At the far end of a two-strand chain conveyor, a pair of sprockets turns freely on an axle that stands still. This part joins the sprockets and carries their bearings.

Distances are from the middle plane between the strands.

- Sprockets: 3 mm thick, centred 9 mm either side. Each has a 42 mm bore and four 4.5 mm holes on a 53 mm circle, for M4 x 10 screws put in from outside.
- Bearings: two 6002 (15 x 32 x 9 mm), outer faces 20 mm either side. A spacer 20 mm across stands between their inner rings.
- Load: in a jam each run of chain pulls 436 N, so 873 N in all, square to the axle.
- Speed 18 rpm, indoors.
- 24 a year.

The hub turns while the load's direction stays fixed, so the load travels round the outer rings. They need the tight fit: the seats are bored to 31.98 mm for 32 mm rings. Between them the bore narrows to 28 mm, which leaves a 2 mm shoulder for each ring and room for the spacer.

The bearings sit at the ends, centred 15.5 mm out, and the strands pull at 9 mm. The load stays between them, at 436 N each.

Outside, a 64 mm collar, 15 mm wide, gives each sprocket a face at 7.5 mm. Spigots of 41.8 mm centre the bores. Four M4 threads run right through the collar. Screws from both sides enter 7 mm each, so their tips stay 1 mm apart.

About 4.9 mm of wall remains round the bearings. That is ample in 6061, which keeps the hub light. Everything is round, so it is turned, then drilled and tapped.

The part in CadQuery (millimetres):

```python
"""Tail hub."""

import cadquery as cq

BEARING_FIT = 0.02
LEAD_IN = 0.5
STRAND_Y = 9
SPROCKET_T = 3
HUB_D, HUB_SPIGOT, HUB_SCREW_R = 64, 42, 26.5
BEARINGS = {6001: (12, 28, 8), 6002: (15, 32, 9), 6004: (20, 42, 12)}

SPROCKET_SEAT = STRAND_Y - SPROCKET_T / 2
TAIL_HUB_HALF = 20

_, outside, width = BEARINGS[6002]

spigots = cq.Workplane("XY").circle((HUB_SPIGOT - 0.2) / 2).extrude(TAIL_HUB_HALF, both=True)

part = (
    cq.Workplane("XY")
    .circle(HUB_D / 2)
    .extrude(SPROCKET_SEAT, both=True)
    .edges("%CIRCLE")
    .chamfer(LEAD_IN)
    .union(spigots)
)

# bearing seats at both ends, with a shoulder between them
part = (
    part.faces(">Z").workplane().hole(outside - BEARING_FIT, width)
    .faces("<Z").workplane().hole(outside - BEARING_FIT, width)
    .faces(">Z").workplane().hole(outside - 4)
)

# a lead-in on each edge
part = part.faces("<Z or >Z").edges("%CIRCLE").chamfer(LEAD_IN)
part = part.edges("%CIRCLE").edges(cq.selectors.RadiusNthSelector(0)).chamfer(LEAD_IN)

# sprocket screws
result = (
    part.copyWorkplane(cq.Workplane("XY", origin=(0, 0, SPROCKET_SEAT)))
    .polarArray(HUB_SCREW_R, 45, 360, 4)
    .hole(4)
)
```
